The moving table of a desktop router rides on two rods. This part hangs under one corner of the table and holds the ball bush that runs on the rod.

Datum: the line of the table slot that it bolts to, on the table's underside.
- The slot is 6.2 mm wide with 1.6 mm lips, and runs at right angles to the rod.
- Two M5 x 10 screws go up into it, 17 mm each side of the rod.
- The rod is 8 mm and its axis is 20 mm below the table.
- The bush is 15 mm across and 24 long. It must not walk out or turn.
- At the end of travel a fixed support comes to 7 mm from the datum on the outer side. The inner side is free for 35 mm.
- Load: 35 N towards the rod in a cut, 190 N in a crash.
- It must stay square to the slot while being tightened.
- 20,000 a year, in dust.

The 7 mm on the outer side sets the layout. The body ends 6 mm outside its screws and reaches 24 mm inwards, so the bush sits mostly on the free side and no travel is lost.

It is moulded in ABS, 30 mm long, with a 21 mm wide post on a 46 mm foot. The bush's seat is bored afterwards to 14.94 mm, because a moulded hole needs taper and would grip only at one end. The bush presses in from the outer end until it meets a shoulder, where the hole narrows to 13 mm and still clears the rod.

The post is cored out from the table's side, leaving walls of 3 to 3.4 mm and a sleeve round the bush. The walls have about 290 mm² of section, so 190 N gives 0.7 MPa. The foot is 5 mm thick, for the M5 x 10 screws. Two tongues, 5.9 mm wide and 1.2 mm high, sit between the slot's lips and keep the slider roughly square. Their play of at least 0.3 mm over a span of 26 mm still lets it turn by 0.7° or more. That is 0.3 mm over the bush's length, far more than its play on the rod. So the screws are tightened with the rod already through the bush and held square to the slot in a gauge.

The model, in CadQuery:

```python
"""Slider, drawn upside down: the table's underside is z = 0 and the rod lies above it.

The table's slot runs along x through the origin, the rod runs along y, and the outer end is at -y.
"""

import math
import cadquery as cq

SLOT_MOUTH = 6.2
M5_CLEAR = 5.5
LEAD_IN = 0.5
DRAFT = 1
WALL = 3
AXIS_H = 20
BUSH_D = 15
BUSH_L = 24
BUSH_SEAT = 14.94  # bored
BLOCK_W = 21
FOOT_W = 46
FOOT_T = 5
FOOT_HOLES = 34
SLIDER_L = 30
SLIDER_NOSE = 6  # from its screws to its outer end: short, so that it clears the fixed support at the end of travel
TONGUE_H = 1.2
TONGUE_W = SLOT_MOUTH - 0.3
TONGUE_DRAFT = 5
FOOT_TONGUE = 5
PASSAGE_D = 13


def tan(degrees):
    return math.tan(math.radians(degrees))


def turned(*points):
    """The solid of revolution about Z with this outline of (radius, z)."""
    return cq.Workplane("XZ").polyline(points).close().revolve(360, (0, 0, 0), (0, 1, 0))


def seat(d, depth):
    """A bore from z = 0 along +z, with a lead-in at its mouth."""
    return turned((0, 0), (d / 2 + LEAD_IN, 0), (d / 2, LEAD_IN), (d / 2, depth), (0, depth))


def cored(d, depth, angle=DRAFT):
    """A moulded hole from z = 0 along +z, d across at its far end."""
    return turned((0, 0), (d / 2 + depth * tan(angle), 0), (d / 2, depth), (0, depth))


def pillow(width, front, rear):
    """The solid body from y = front to rear, with its two screw holes.

    A foot with a round-topped post on it; the axis lies AXIS_H over the foot's sole.
    """
    section = cq.Workplane("XZ", origin=(0, rear, 0))
    foot_top = FOOT_W / 2 - FOOT_T * tan(DRAFT)
    foot = (
        section.polyline([(-FOOT_W / 2, 0), (FOOT_W / 2, 0), (foot_top, FOOT_T), (-foot_top, FOOT_T)])
        .close()
        .extrude(rear - front)
    )
    lean_x = width / 2 * math.cos(math.radians(DRAFT))
    lean_y = AXIS_H + width / 2 * math.sin(math.radians(DRAFT))
    root = lean_x + lean_y * tan(DRAFT)
    post = (
        section.moveTo(-root, 0)
        .lineTo(root, 0)
        .lineTo(lean_x, lean_y)
        .threePointArc((0, AXIS_H + width / 2), (-lean_x, lean_y))
        .close()
        .extrude(rear - front)
    )
    block = (
        foot.union(post)
        .edges("|Y")
        .edges(cq.selectors.BoxSelector((-FOOT_W, front, FOOT_T - 0.1), (FOOT_W, rear, FOOT_T + 0.1)))
        .fillet(0.8)
    )
    hole = cored(M5_CLEAR, FOOT_T)
    for x in (-FOOT_HOLES / 2, FOOT_HOLES / 2):
        block = block.cut(hole.translate((x, 0, 0)))
    return block


def foot_tongues():
    """Two tongues under a foot key it in the table's slot"""
    return (
        cq.Workplane(cq.Plane(origin=(0, 0, 0), xDir=(-1, 0, 0), normal=(0, 0, -1)))
        .pushPoints([(-BLOCK_W / 2, 0), (BLOCK_W / 2, 0)])
        .rect(FOOT_TONGUE, TONGUE_W)
        .extrude(TONGUE_H, taper=TONGUE_DRAFT)
    )


rear = SLIDER_L - SLIDER_NOSE

bore = seat(BUSH_SEAT, BUSH_L).rotate((0, 0, 0), (1, 0, 0), -90).translate((0, -SLIDER_NOSE, AXIS_H))
passage = (
    cored(PASSAGE_D, SLIDER_L - BUSH_L)
    .rotate((0, 0, 0), (1, 0, 0), 90)
    .translate((0, rear, AXIS_H))
)

# cored out from the table's side, up to a sleeve round the bush
sleeve = cq.Workplane("XZ").center(0, AXIS_H).circle(BUSH_D / 2 + 2).extrude(SLIDER_L, both=True)
pocket = (
    cq.Workplane("XY", origin=(0, rear - SLIDER_L / 2, 0))
    .placeSketch(cq.Sketch().rect(BLOCK_W - 2 * WALL, SLIDER_L - 2 * WALL).vertices().fillet(1.5))
    .extrude(AXIS_H - BUSH_D / 2, taper=DRAFT)
    .cut(sleeve)
)

result = (
    pillow(BLOCK_W, -SLIDER_NOSE, rear)
    .cut(bore)
    .cut(passage)
    .cut(pocket)
    .union(foot_tongues())
)
```
